Stacked 129 mm long, these sheets close the magnetic path round the twelve teeth of an eight-pole servo motor that runs up to 200 Hz. The teeth are 15 mm wide, one every 30°, with flat tips 72.02 mm from the axis, and are pressed in from one end, with coils that reach out to 70.9 mm; outside, an aluminium frame with a 164 H7 bore, eased to 164.18 mm over the front 28 mm of the stack, is shrunk on at 200 °C and must still grip at 130 °C, against 87.6 N m. The stack has to be joined into one body before that, and 774,000 sheets are needed a year.

Alternating flux and the quantity both point to stamped electrical steel, 0.5 mm thick. One stroke of a compound die cuts inside and rim, so they are concentric.

The rim is 164.28 mm, which makes the fit in the H7 bore at least 0.24 mm tight. The frame outgrows the steel by 0.0019 mm/K, so at 130 °C about 0.03 mm is left. The eased 28 mm starts only 0.1 mm tight and is loose by then, so the other 101 mm must hold alone. With the frame's wall of 5 mm it is pressed at about 0.65 MPa, which at a friction of 0.15 holds about 400 N m against the 87.6.

Inside are twelve flats at 71 mm, clear of the coils. Each has a notch 15 mm wide and 1 mm deep that locates a tooth, with 0.02 mm of press.

Between two teeth the iron is 8.7 mm deep. Neighbouring teeth are a third of a cycle apart, so the yoke carries 0.58 of a tooth's flux. That is worth 0.58 × 15 = 8.7 mm, so yoke and teeth run at about the same density. Six weld notches in the rim lie behind teeth, where the yoke's flux is lower.

The model, in FreeCAD:

```python
"""Yoke lamination."""

import math

import FreeCAD as App
import Part
from FreeCAD import Vector

FRAME_BORE = 164
LAMINATION_T = 0.5
SLOTS = 12
STATOR_D = FRAME_BORE + 0.28  # the frame goes on at 200 C, and grips up to 130 C at the least
TOOTH_W = 15
YOKE_FLAT = 71
YOKE_CORNER = 1
YOKE_NOTCH_DEEP = 1
WELD_NOTCHES, WELD_NOTCH_D = 6, 3

ORIGIN = Vector(0, 0, 0)
Z_AXIS = Vector(0, 0, 1)


def polar(r, angle):
    return Vector(r * math.cos(math.radians(angle)), r * math.sin(math.radians(angle)), 0)


def circle_of(pcd, count, start=0):
    return [polar(pcd / 2, start + 360 * k / count) for k in range(count)]


def prism(points, height, radius=0):
    """A polygon extruded up from z = 0, with its corners rounded."""
    solid = Part.Face(Part.makePolygon([*points, points[0]])).extrude(Vector(0, 0, height))
    if radius:
        uprights = [e for e in solid.Edges if e.BoundBox.ZLength > height / 2]
        solid = solid.makeFillet(radius, uprights)
    return solid


SLOT_ANGLES = [360 / SLOTS * (k + 0.5) for k in range(SLOTS)]
TOOTH_ANGLES = [90 + 360 / SLOTS * k for k in range(SLOTS)]
WELD_ANGLES = [TOOTH_ANGLES[0] + 360 / WELD_NOTCHES * k for k in range(WELD_NOTCHES)]
HALF_PITCH = math.pi / SLOTS


def twelve_flats(r):
    """A polygon with a flat across each tooth."""
    return circle_of(2 * r / math.cos(HALF_PITCH), SLOTS, SLOT_ANGLES[0])


# The seam of the rim falls in the first weld notch
sheet = Part.makeCylinder(STATOR_D / 2, LAMINATION_T).rotated(ORIGIN, Z_AXIS, WELD_ANGLES[0])
sheet = sheet.cut(prism(twelve_flats(YOKE_FLAT), LAMINATION_T, YOKE_CORNER))

yoke_notch = Part.makeBox(
    2 * YOKE_NOTCH_DEEP, TOOTH_W, LAMINATION_T,
    Vector(YOKE_FLAT - YOKE_NOTCH_DEEP, -TOOTH_W / 2, 0),
)
sheet = sheet.cut([yoke_notch.rotated(ORIGIN, Z_AXIS, angle) for angle in TOOTH_ANGLES])

weld_notch = Part.makeCylinder(WELD_NOTCH_D / 2, LAMINATION_T, Vector(STATOR_D / 2, 0, 0))
sheet = sheet.cut([weld_notch.rotated(ORIGIN, Z_AXIS, angle) for angle in WELD_ANGLES])

result = sheet.removeSplitter()
Part.show(result)
```
